This upright side of a cargo trike's steel front frame ties the axle to the handlebar, outdoors; 400 a year. Measured rearward and up from the floor under the axle, it meets a 30 mm axle tube at (0, 215), an 80 × 50 cross beam at (−60, 255), a tray floor at height 200 from 16 to 155, a nose plate at −146 from 262 to 348 high, a platform rail 430 high falling 6° rearward, a 25 mm post at 98, and a handlebar guide raked 34° that ends 16 mm beyond (120, 849), where its clamp begins. It also takes M6 brake screws at (26, 257) and (3, 302), M5 cover screws at (−118, 410), (−100, 410), (161, 348) and (208, 238), a 7 mm standoff at (52, 521), a 12 mm plunger at (153, 449) and cables at (98, 298), and stays behind the front edge of the side cover, or cheek: above 388 an arc of 1,000 mm radius about (838, 215); the handlebar brings 200 N fore or aft at height 1,200, and a steered neck passes below 190 behind 50.

Nearly everything here is a position in one plane, so a flat laser-cut plate holds them all at once, and the same plate serves left and right. I take 2 mm S235, which welds easily.

The forces lie in the plate's plane. At height 800 it is 91 mm wide, and 200 N × 0.40 m gives 80,000/2,760 = 29 MPa even without help from the guide and post. Further down it widens toward the platform. Above 388 mm the front edge is an arc of 1,000 mm radius.

The lower edge steps up from 180 to 196 mm behind the axle, so the neck can swing beneath it. The axle hole is 30.3 mm, which lets the tube slide through for welding. The four cover screws get 6.4 mm holes for pressed-in nuts, since 2 mm is too thin for a good M5 thread. The cable hole is 20 mm.

The model, in CadQuery:

```python
"""Side plate."""

import math
import cadquery as cq

CLEAR = {3: 3.4, 4: 4.5, 5: 5.5, 6: 6.6, 8: 9.0, 10: 11.0}
CLINCH_HOLE = 6.4


def sin(degrees):
    return math.sin(math.radians(degrees))


def cos(degrees):
    return math.cos(math.radians(degrees))


def polar(radius, degrees, centre=(0, 0)):
    return centre[0] + radius * cos(degrees), centre[1] + radius * sin(degrees)


WHEEL_R = 215
GUIDE_TOP = (120, 849)
GUIDE_RAKE = 34
PLATFORM_Z, PLATFORM_SLOPE = 430, 6
PLATFORM = cq.Location((0, 0, PLATFORM_Z), (0, 1, 0), PLATFORM_SLOPE)
CHEEK_FRONT_R = 1000
SIDE_T = 2
CHEEK_FOOT = 388
CHEEK_SCREWS = [(-118, 410), (-100, 410)]
REFLECTOR_AT = (52, 521)
NOSE_X = -146
GUARD_ANGLE = 23
GUARD_SCREWS = [(200, -60), (200, 60)]
SILL_Z = (180, 196)
AXLE_D = 30
POST_X = 98
LOOM_OUT_Z = 298
LOOM_HOLE = 16
IS_RADII, IS_PITCH, IS_ANGLE = (49.7, 87.3), 51, 58  # IS 2000 front brake mount for a 160 disc: two M6
IS_SPREAD = math.degrees(math.acos((IS_RADII[0] ** 2 + IS_RADII[1] ** 2 - IS_PITCH ** 2) / (2 * IS_RADII[0] * IS_RADII[1])))
IS_HOLES = [polar(IS_RADII[0], IS_ANGLE), polar(IS_RADII[1], IS_ANGLE + IS_SPREAD)]
PLUNGER_AT = (150, 35)


def side_plate_points():
    """Where the side plate is pierced, in its own x and y."""
    guard = [polar(math.hypot(x, y), GUARD_ANGLE + math.degrees(math.atan2(y, x)), (0, WHEEL_R)) for x, y in GUARD_SCREWS]
    plunger = (PLATFORM * cq.Location((PLUNGER_AT[0], 0, PLUNGER_AT[1]))).toTuple()[0]
    return guard, (plunger[0], plunger[2]), [(x, WHEEL_R + y) for x, y in IS_HOLES]


GUARD_SCREW_AT, PLUNGER_HOLE, CALIPER_SCREWS = side_plate_points()
SIDE_NUTS = CHEEK_SCREWS + GUARD_SCREW_AT

tip_front, tip_rear = (polar(t, -GUIDE_RAKE, GUIDE_TOP) for t in (-41, 18))
knee = (NOSE_X, CHEEK_FOOT)

# x, y, corner radius
corners = [(15, SILL_Z[0], 30), (45, SILL_Z[1], 30), (222, SILL_Z[1], 25), (222, 290, 60),
           (184, 350, 40), (184, 468, 10), (120, 474, 6), (120, 806, 40)]

# follows the cheek's front edge
rise = (tip_front[0] - knee[0], tip_front[1] - knee[1])
sagitta = CHEEK_FRONT_R - math.sqrt(CHEEK_FRONT_R ** 2 - (math.hypot(*rise) / 2) ** 2)
front_middle = polar(sagitta, math.degrees(math.atan2(rise[1], rise[0])) + 90,
                     ((knee[0] + tip_front[0]) / 2, (knee[1] + tip_front[1]) / 2))

plate = (
    cq.Workplane("XY")
    .polyline([knee, (NOSE_X, SILL_Z[0]), *((x, y) for x, y, _ in corners), tip_rear, tip_front])
    .threePointArc(front_middle, knee)
    .close()
    .extrude(SIDE_T)
)
for x, y, radius in corners:
    plate = plate.edges("|Z").edges(cq.selectors.NearestToPointSelector((x, y, SIDE_T / 2))).fillet(radius)

for points, d in (([(0, WHEEL_R)], AXLE_D + 0.3), ([(POST_X, LOOM_OUT_Z)], LOOM_HOLE + 4), ([PLUNGER_HOLE], 12.2),
                  ([REFLECTOR_AT], 7.1), (CALIPER_SCREWS, CLEAR[6]), (SIDE_NUTS, CLINCH_HOLE)):
    plate = plate.cut(cq.Workplane("XY").pushPoints(points).circle(d / 2).extrude(SIDE_T))

result = plate
```
